Where a cable hose enters a robot arm, something must hold its end. The hose is 34 mm across and sits in a rubber grommet made for a 38 mm hole in 3 mm sheet.

Take the midpoint between two M4 threads, 24 mm apart in a flat aluminium face, as datum. The hole's centre must lie 27 mm ahead of the threads and 30 mm above the face. The hose comes in from behind, over the threads, at 30° to the face. There is room for 30 mm to each side and 50 mm ahead.

The hose flexes with every move of the arm; reckon with 50 N at the hole in any direction. Oil mist is present. Both ends of the arm have one: 600 a year.

The hose's axis is at 30° to the face, so the sheet that holds the grommet must stand at 60° to it. A single bend does that: a foot on the face, and a leg with the hole.

The grommet sets the thickness at 3 mm. At 35 mm from the bend, 50 N gives 1.75 N·m; over the foot's 36 mm width that is 1,750 / 54 = 32 MPa, low enough for endless flexing.

The foot is only 14 mm deep, with two 4.5 mm holes 8 mm from the bend. The inside bend radius is 3 mm. The leg widens to 46 mm round the 38 mm hole, which leaves 4 mm of metal at the sides and stays within the room. Its top corners are rounded.

DC01 bends without cracking. The part is laser-cut flat, bent once on the brake and zinc-plated against the oil mist and damp.

The part in build123d (millimetres):

```python
"""Conduit bracket. z = 0 is the aluminium face and y points ahead; the origin is where the bend begins, 8 mm ahead of the midpoint between the threads."""

from math import hypot
from typing import NamedTuple
from build123d import *

STOCK = 3  # on machined faces of castings
PITCH = {3: 0.5, 4: 0.7, 5: 0.8, 6: 1, 8: 1.25, 10: 1.5, 12: 1, 14: 2, 16: 2, 25: 1.5, 32: 1.5}  # M12, M25 and M32 are the fine threads of fittings
CLEAR = {3: 3.4, 4: 4.5, 5: 5.5, 6: 6.6, 8: 9, 10: 11, 14: 15.5, 16: 17.5}
RUN_OUT = 3  # pitches of drilled hole under a blind thread
UP = (0, 0, 1)
FORE = (1, 0, 0)


class Seat(NamedTuple):
    """A round seat about a face's origin; one with a lead-in is a fit, H7."""
    face: Plane
    d: float
    depth: float
    lead: float = 0
    above: float = 0


class Flat(NamedTuple):
    """A machined face: all that stands over it within its outline is cut away."""
    face: Plane
    outline: Face
    above: float = 3 * STOCK


def mirrored(half):
    """A closed outline from its half on the +u side."""
    return half + [(-p[0], *p[1:]) for p in reversed(half)]


def outline(points):
    """A flat face through points (u, v); a third number rounds that corner."""
    face = Face(Wire.make_polygon([p[:2] for p in points]))
    for u, v, r in (p for p in points if len(p) > 2):
        face = face.fillet_2d(r, [min(face.vertices(), key=lambda c: hypot(c.X - u, c.Y - v))])
    return face if face.normal_at().Z > 0 else -face


def rectangle(u0, u1, v0, v1, r=0):
    return outline([(u, v, r) if r else (u, v) for u, v in ((u0, v0), (u1, v0), (u1, v1), (u0, v1))])


def disc(d, u=0, v=0):
    return Pos(u, v) * Face(Wire.make_circle(d / 2))


def turn(profile, face=Plane.XY, mode=Mode.ADD):
    """Revolves a profile of (radius, height) about a face's normal."""
    revolve(face.location * Plane.XZ.location * outline(profile), Axis(face.origin, face.z_dir), mode=mode)


def slab(shape, low, high, face=Plane.XY, taper=0, mode=Mode.ADD):
    """An outline extruded between two heights over a face."""
    extrude(face.offset(low) * shape, high - low, taper=taper, mode=mode)


def hole_profile(h):
    top, r = h.above + 0.01, h.d / 2
    if h.cone:
        mouth = [(h.cone / 2, top), (h.cone / 2, 0), (r, r - h.cone / 2)]
    elif h.sink[0]:
        mouth = [(h.sink[0] / 2, top), (h.sink[0] / 2, -h.sink[1]), (r, -h.sink[1])]
    else:
        mouth = [(r, top)]
    if h.kind == "tap":
        core, floor = r - PITCH[h.d] / 2, -h.depth - RUN_OUT * PITCH[h.d]
        return [(0, top), *mouth, (r, -h.depth), (core, -h.depth), (core, floor), (0, floor)]
    return [(0, top), *mouth, (r, -h.depth), (0, -h.depth - 0.3 * h.d * (h.kind == "blind"))]


def seat_profile(s):
    top, r = s.above + 0.01, s.d / 2
    mouth = [(r + s.lead, top), (r + s.lead, 0), (r, -s.lead)] if s.lead else [(r, top)]
    return [(0, top), *mouth, (r, -s.depth), (0, -s.depth)]


def machine(*features):
    """Cuts flats, seats and holes from the piece that is being built."""
    for f in features:
        if isinstance(f, Flat):
            slab(f.outline, 0, f.above, f.face, mode=Mode.SUBTRACT)
        elif isinstance(f, Seat):
            turn(seat_profile(f), f.face, Mode.SUBTRACT)
        else:
            tool = Solid.revolve(Plane.XZ * outline(hole_profile(f)), 360, Axis.Z)
            add([f.face.location * Pos(*spot) * tool for spot in f.spots], mode=Mode.SUBTRACT)


class Plate(NamedTuple):
    """A laser-cut piece, z = 0 to its thickness: outline, openings, and holes that are drilled after cutting."""
    outline: Face
    t: float
    openings: list
    drilled: list = []


def plate(sheet, *blind):
    with BuildPart() as p:
        slab(sheet.outline, 0, sheet.t)
        if sheet.openings:
            extrude(sheet.openings, sheet.t, dir=UP, mode=Mode.SUBTRACT)
        machine(*sheet.drilled, *blind)
    return p.part


def rounds(d, spots):
    return [disc(d, *spot) for spot in spots]


BRACKET_SPOTS = [(-12, 0), (12, 0)]


class Angle(NamedTuple):
    """A bracket with one bend about x: its foot lies on z = 0 and ends at v = 0, where the bend begins; the leg's v runs from where the bend ends."""
    t: float
    radius: float
    angle: float
    foot: Plate
    leg: Plate

    def leg_place(self):
        reach = self.radius + self.t
        return Pos(0, 0, reach) * Rot(self.angle, 0, 0) * Pos(0, 0, -reach)


GROMMET_D = 38
CONDUIT_EYE = 30
BRACKET_FOOT = 8
CONDUIT_BRACKET = Angle(3, 3, 60, Plate(outline(mirrored([(18, -BRACKET_FOOT - 6, 3), (18, 0)])), 3, rounds(CLEAR[4], [(u, -BRACKET_FOOT) for u, _ in BRACKET_SPOTS])),
                        Plate(outline(mirrored([(18, 0), (18, 6), (23, 14), (23, CONDUIT_EYE + 23, 18)])), 3, [disc(GROMMET_D, 0, CONDUIT_EYE)]))
a = CONDUIT_BRACKET

width, foot, leg = a.foot.outline.bounding_box(), plate(a.foot), plate(a.leg)
with BuildPart() as p:
    add(foot)
    revolve(Plane.XZ * rectangle(width.min.X, width.max.X, 0, a.t), Axis((0, 0, a.radius + a.t), FORE), a.angle)
    add(a.leg_place() * leg)

result = p.part
```
